Two hand holes in the drum of a robot's base, one in front and one behind, lead to a grease outlet and to cables, and each needs a removable cover: 1,000 a year. The hole is 112 mm wide and 70 mm high. At its centre the drum's outside has a radius of 191.1 mm, and it is a cast cone whose side leans 1.2°. Four M5 threads surround the centre, 136 mm apart round the drum and 84 mm apart in height. The cover carries no load but must keep out welding spatter and dust.

The cover has to lie close on a curved wall. It is cut by laser from 2 mm DC01 steel, holes included, and then rolled to 191.1 mm, the drum's radius at the hole's centre.

A plain cylinder is enough, though the drum is a cone. Over the cover's height the drum's radius changes by about 1.1 mm each way, and across the half width of 78 mm that opens a gap of only 0.1 mm. It is mounted leaning with the wall.

The size is 156 × 104 mm, measured on the inner face. The hole's 112 mm, straight across, are 113.7 mm round the drum, so the cover overlaps it by 21 mm at the sides and 17 mm above and below, with room for four 5.5 mm screw holes.

The model, in CadQuery:

```python
"""Hatch. The origin is the middle of its inner face; Y runs up the drum's wall and Z points out of the drum."""

import math
import cadquery as cq


def tan(a):
    return math.tan(math.radians(a))


def grid(w, h):
    return [(w / 2, h / 2), (-w / 2, h / 2), (-w / 2, -h / 2), (w / 2, -h / 2)]


DRAFT = 1.2
CLEAR = {3: 3.4, 4: 4.5, 5: 5.5, 6: 6.6, 8: 9, 10: 11, 14: 15.5}
DRUM_R = 189
DRUM_TOP = 280
HATCH_Z = 180
HATCH_SIZE = (156, 104)
HATCH_THICK = 2
HATCH_SCREWS = grid(136, 84)


def drum_r(z):
    return DRUM_R + (DRUM_TOP - z) * tan(DRAFT)


size = HATCH_SIZE
thickness = HATCH_THICK
radius = drum_r(HATCH_Z)
screws = HATCH_SCREWS
hole = CLEAR[5]

half = size[0] / 2 / radius
outer = radius + thickness
cover = (
    cq.Workplane("XZ")
    .moveTo(-radius * math.sin(half), radius * math.cos(half) - radius)
    .threePointArc((0, 0), (radius * math.sin(half), radius * math.cos(half) - radius))
    .lineTo(outer * math.sin(half), outer * math.cos(half) - radius)
    .threePointArc((0, thickness), (-outer * math.sin(half), outer * math.cos(half) - radius))
    .close()
    .extrude(size[1] / 2, both=True)
)
for along, up in screws:
    angle = along / radius
    plane = cq.Plane(
        origin=(0, up, -radius),
        xDir=(math.cos(angle), 0, -math.sin(angle)),
        normal=(math.sin(angle), 0, math.cos(angle)),
    )
    cover = cover.cut(
        cq.Workplane(plane).workplane(offset=radius - 1).circle(hole / 2).extrude(thickness + 2)
    )

result = cover
```
